Steel-on-steel detents hold a phone gimbal's folding arm. This part joins one arm's end to the hinge link; both ends use it, turned half round. Datum: pivot centre, x along the arm, y along the pivot, z to the fold's outside.

- Link, 11.8 wide over its wear plates, on a 3 mm bolt.
- A cam plate lies outside the link, at +y for one arm and -y for the other. Its three points, 1.5 wide, 0.25 high with 31° flanks, sit on radius 2.75 at 30°, 150° and 270° from x toward z. It presses with 130 N and must catch at both ends of 120°.
- Stops: link ribs between radii 4.1 and 5.6, with edges at 90° and -150° when open. Worst torque 0.6 N m.
- Arm: a rib 4.6 wide with its face at z 0.5 and 1.6 mm holes at x 11 and 21. The hollow is at least 14 wide and reaches z 6.
- 600,000 a year.

With 600,000 a year and hard points rubbing on it, this is a job for sheet steel: C45, 1 mm thick, stamped and bent in a progressive tool, then hardened to 44 HRC and blackened.

It is a U whose ears straddle the link and whose web screws to the arm's rib at two places 10 mm apart. The bends have an inside radius of 1.5 mm.

Three dimples per ear, 120° apart, serve both ends of the fold, because the travel is also 120°. Both ears have them, so one part fits either arm. They are drilled before hardening.

Each ear is round, radius 3.9, with a tooth out to 5.6 whose edges lie at 90° and -30° and meet the ribs. At 0.6 N m and a mean contact radius of 4.85 mm the two teeth share 124 N, 62 N each.

CAD program (OpenSCAD, mm):

```openscad
// Leaf.

$fn = 96;

KNEE = 30;
FOLD = 120;
LINK_W = 11.8;
EAR_R = 3.9;
TOOTH_R = 5.6;
LEAF_T = 1;
LEAF_BEND = 1.5;
LEAF_Z = -0.5;
LEAF_X = [7, 23.5];
LEAF_SCREWS = [11, 21];
LEAF_CLEAR = 2.2;
CAM_TRACK = 2.75;
DIMPLE_D = 1.5;
DIMPLE_H = 0.2;
CAM_RAMP = 31;
BOLT_HOLE = 3.1;
DIMPLES = [for (a = [KNEE : FOLD : 359]) CAM_TRACK * [cos(a), sin(a)]];
FLANGE = LEAF_Z + LEAF_T + LEAF_BEND;
eps = 0.01;

// Points of an arc about c, from angle a to angle b
function arc(c, r, a, b) =
    let (n = ceil($fn * abs(b - a) / 360))
    [for (i = [0 : n]) c + r * [cos(a + (b - a) * i / n), sin(a + (b - a) * i / n)]];

// The folded floor of the leaf, up to the top of its bends, and eps into the flanges.
module channel() {
    inner = LINK_W / 2;
    outer = LINK_W / 2 + LEAF_T;
    flat = inner - LEAF_BEND;
    translate([LEAF_X[0], 0, 0])
        rotate([90, 0, 90])
            linear_extrude(LEAF_X[1] - LEAF_X[0])
                polygon(concat(
                    arc([-flat, FLANGE], LEAF_BEND + LEAF_T, 180, 270),
                    arc([flat, FLANGE], LEAF_BEND + LEAF_T, 270, 360),
                    [[outer, FLANGE + eps], [inner, FLANGE + eps]],
                    arc([flat, FLANGE], LEAF_BEND, 360, 270),
                    arc([-flat, FLANGE], LEAF_BEND, 270, 180),
                    [[-inner, FLANGE + eps], [-outer, FLANGE + eps]]
                ));
}

// An ear and its flange, from that y toward -y; the two edges of its tooth meet the link's ribs.
module ear(y) {
    shut = FOLD - KNEE - 90 - KNEE;
    tip = TOOTH_R * [cos(shut), sin(shut)];
    translate([0, y, 0])
        rotate([90, 0, 0])
            linear_extrude(LEAF_T)
                difference() {
                    polygon(concat(
                        [
                            tip,
                            [TOOTH_R, 0],
                            [TOOTH_R, FLANGE],
                            [LEAF_X[1], FLANGE],
                            [LEAF_X[1], TOOTH_R],
                            [0, TOOTH_R]
                        ],
                        arc([0, 0], EAR_R, 90, 360 + shut)
                    ));
                    circle(d = BOLT_HOLE);
                }
}

module screws() {
    for (x = LEAF_SCREWS)
        translate([x, 0, LEAF_Z - eps])
            cylinder(d = LEAF_CLEAR, h = LEAF_T + 2 * eps);
}

// Where the dimples lie on the ears' outer faces
module dimple() {
    face = -LINK_W / 2 - LEAF_T;
    rotate([-90, 0, 0])
        rotate_extrude()
            polygon([
                [0, face - eps],
                [DIMPLE_D / 2, face - eps],
                [DIMPLE_D / 2, face + DIMPLE_H],
                [0, face + DIMPLE_H + DIMPLE_D / 2 * tan(CAM_RAMP)]
            ]);
}

module leaf() {
    difference() {
        union() {
            channel();
            for (y = [LINK_W / 2 + LEAF_T, -LINK_W / 2])
                ear(y);
        }
        screws();
        for (p = DIMPLES)
            translate([p[0], 0, p[1]]) {
                dimple();
                mirror([0, 1, 0]) dimple();
            }
    }
}

leaf();
```
